Both sides of a robot's forearm are closed by cast covers, and one seal should fit either side. It keeps splash, dust and oil out of a belt drive and a cable room.

The origin is the wrist's axis, in mm, with x toward the tool. The forearm's outline is a band round three circles: radius 65 at (0, 0), and radius 32 at (-205, 24) and (-205, -24). At the joint, the edges of forearm and cover lie about 1.5 inside it, and the cover's rim is 4.5 wide. M4 screws pass through 12.5 mm bosses at (-208, ±46), (-96, ±51), (13, ±57) and (58.5, 0). On one side a flange of 103 diameter stands 6 proud round the origin, and the seal must clear it.

Each robot takes two, so 800 a year.

The shape is symmetrical about x, so one flat piece fits both sides, whichever way up it lies.

The outer edge matches the cover's, 1.5 mm inside the outline. The inner edge lies 7 mm inside it, which makes a 5.5 mm band: the cover's 4.5 mm rim and 1 mm more, so a small shift doesn't uncover the rim. So narrow a band can't hold the screws, so each 4.5 mm hole gets an eye of 12.5 mm, the size of the boss that presses it. The eyes nearest the wrist's axis reach in to 52.2 mm from it, and clear the flange by 0.7 mm.

The sheet is nitrile for the oil, 1 mm thick and squeezed to 0.8 mm by the seven screws. A steel-rule die cuts it in one stroke.

The part in build123d (millimetres):

```python
"""Side gasket."""

import math
from build123d import *

GASKET = 1
CLEAR = {2.5: 2.9, 3: 3.4, 4: 4.5, 5: 5.5, 6: 6.6, 8: 9, 10: 11, 12: 13.5, 16: 17.5}
Z = Vector(0, 0, 1)


def polar(r, angle):
    return r * math.cos(math.radians(angle)), r * math.sin(math.radians(angle))


FORK_OUTLINE = [(0, 0, 65), (-205, 24, 32), (-205, -24, 32)]
SIDE_HOLES = [(x, s * y) for x, y in ((-208, 46), (-96, 51), (13, 57)) for s in (1, -1)] + [(58.5, 0)]
SIDE_WALL = 4.5
SIDE_INSET = 1.5


def outline(circles, inset=0.0):
    """The face that a band encloses when it runs anticlockwise round circles (x, y, r); it passes inside those of negative r."""
    runs = []
    for (xa, ya, ra), (xb, yb, rb) in zip(circles, circles[1:] + circles[:1]):
        out = Vector(*polar(1, math.degrees(math.atan2(yb - ya, xb - xa) - math.acos((ra - rb) / math.hypot(xb - xa, yb - ya)))))
        runs.append((Vector(xa, ya) + out * (ra - inset), Vector(xb, yb) + out * (rb - inset)))
    edges = []
    for (a, b), (c, _) in zip(runs, runs[1:] + runs[:1]):
        edges += [Edge.make_line(a, b), Edge.make_tangent_arc(b, b - a, c)]
    return Face(Wire(edges))


rim = outline(FORK_OUTLINE, SIDE_INSET)
hollow = outline(FORK_OUTLINE, SIDE_INSET + SIDE_WALL + 1)
points = SIDE_HOLES
screw = 4
thickness = GASKET

with BuildPart() as piece:
    extrude(rim, thickness, Z)
    with BuildSketch() as window:
        add(hollow)
        with Locations(*points):
            Circle(CLEAR[screw] / 2 + 4, mode=Mode.SUBTRACT)
    extrude(window.sketch, thickness, mode=Mode.SUBTRACT)
    with Locations(*points):
        Hole(CLEAR[screw] / 2)

result = piece.part
```
